- Surrounds and insulates 52 socket contacts at the face of a round plug, and seals against the plug's shell.
- Datum: plug axis; z runs back from the coupling face.
- Shell: 33 mm bore from z = 2 to 6, then a step to 35 mm. A keyway 4 mm wide, reaching 17.3 mm from the axis, sets the angle.
- A rigid disc behind, with its front at z = 11, carries the contacts and is pressed forward to a metal stop.
- Contacts start at z = 3. 48 have 1.8 mm bodies: 21 on an 11.1 mm radius, 27 on 14.5 mm. Four have 2.5 mm bodies, on 4.5 mm. Each ring is evenly spaced. Seen from behind with the keyway up, the rings of 21 and 27 each have a contact at 3 o'clock, and the four lie at 45 degrees to the keyway. Pins of 1.0 and 1.6 mm enter from the front and may be slightly off centre.
- 1,500 V test, 0 to 60 C, wiped with alcohol.
- 2,000 needed per year.

It has to insulate closely spaced contacts and seal at the same time, which rubber does in one piece. Polychloroprene stands the temperature and the wiping, and it is compression moulded with the parting at its back face.

The front is 32.9 mm in diameter and the back 35.3 mm. The shoulder between them starts at z = 5.5, so the disc squeezes it 0.5 mm onto the shell's step at z = 6. That makes the seal except at the keyway, and the metal stop limits the squeeze. There, a back that slid freely into the bore, at 34.9 mm, would have at most 0.15 mm of its shoulder on the step, against 0.95 mm elsewhere, and could leak. So the back is 0.3 mm wider than the 35 mm bore, and also presses on it all round, over the 5 mm from the step to the disc.

Holes are 0.2 mm smaller than the contact bodies, so the rubber grips each one. At least 1.7 mm of rubber stands between neighbouring holes, and 0.9 mm at their mouths. The face lies 1 mm in front of the contacts. Each hole opens there in a cone 0.6 mm wider than the contact body, which guides a pin that arrives off centre.

A key, moulded on the front part, fits the shell's keyway.

The model, in FreeCAD:

```python
"""Socket insert. The rigid disc behind squeezes its shoulder onto the shell's step, and its back presses on the shell's bore."""

from math import cos, radians, sin
import FreeCAD as App
import Part
from FreeCAD import Vector

PLAY = 0.1
EDGE = 0.5
SIGNAL, POWER = (1, 1.8, 2.3, 1.1), (1.6, 2.5, 3, 1.7)
GRIP = 0.2  # how tight they sit in rubber
BORE_SQUEEZE = 0.3  # how tight the back sits in the shell's bore, to seal behind the keyway
LEAD_IN = 0.3
BARREL_Z = 2
SHELL_MOUTH, SHELL_BORE, STEP_Z = 33, 35, 6
INSERT_KEY = dict(w=4, to=17.3)  # it fits the keyway in the shell's bore and sets the angle of the holes
INSERT_END = 11
SOCKET_RINGS, POWER_RING = [(11.1, 21), (14.5, 27)], 4.5  # radius and count; over 3 mm lie round each power socket


def polar(r, angle):
    return Vector(r * cos(radians(angle)), r * sin(radians(angle)), 0)


SIGNAL_SOCKETS = [polar(r, 360 * k / n) for r, n in SOCKET_RINGS for k in range(n)]
POWER_SOCKETS = [polar(POWER_RING, 45 + 90 * k) for k in range(4)]


def rod(d, z0, z1, d1=None):
    """A round step about z, tapering to d1 if that is given."""
    base = Vector(0, 0, z0)
    if d1:
        return Part.makeCone(d / 2, d1 / 2, z1 - z0, base)
    return Part.makeCylinder(d / 2, z1 - z0, base)


def key(z0, z1, w, to):
    """A key from the axis toward y."""
    return Part.makeBox(w, to, z1 - z0, Vector(-w / 2, 0, z0))


socket_insert = rod(SHELL_MOUTH - PLAY, BARREL_Z, STEP_Z)
socket_insert = socket_insert.fuse(rod(SHELL_BORE + BORE_SQUEEZE, STEP_Z - EDGE, INSERT_END))
socket_insert = socket_insert.fuse(key(BARREL_Z, STEP_Z, **INSERT_KEY)).removeSplitter()
for size, places in ((SIGNAL, SIGNAL_SOCKETS), (POWER, POWER_SOCKETS)):
    bore = rod(size[1] - GRIP, BARREL_Z, INSERT_END)
    lead_in = rod(size[1] + 2 * LEAD_IN, BARREL_Z, BARREL_Z + EDGE, size[1] - GRIP)
    socket_insert = socket_insert.cut([bore.translated(p) for p in places])
    socket_insert = socket_insert.cut([lead_in.translated(p) for p in places])

result = socket_insert
Part.show(result)
```
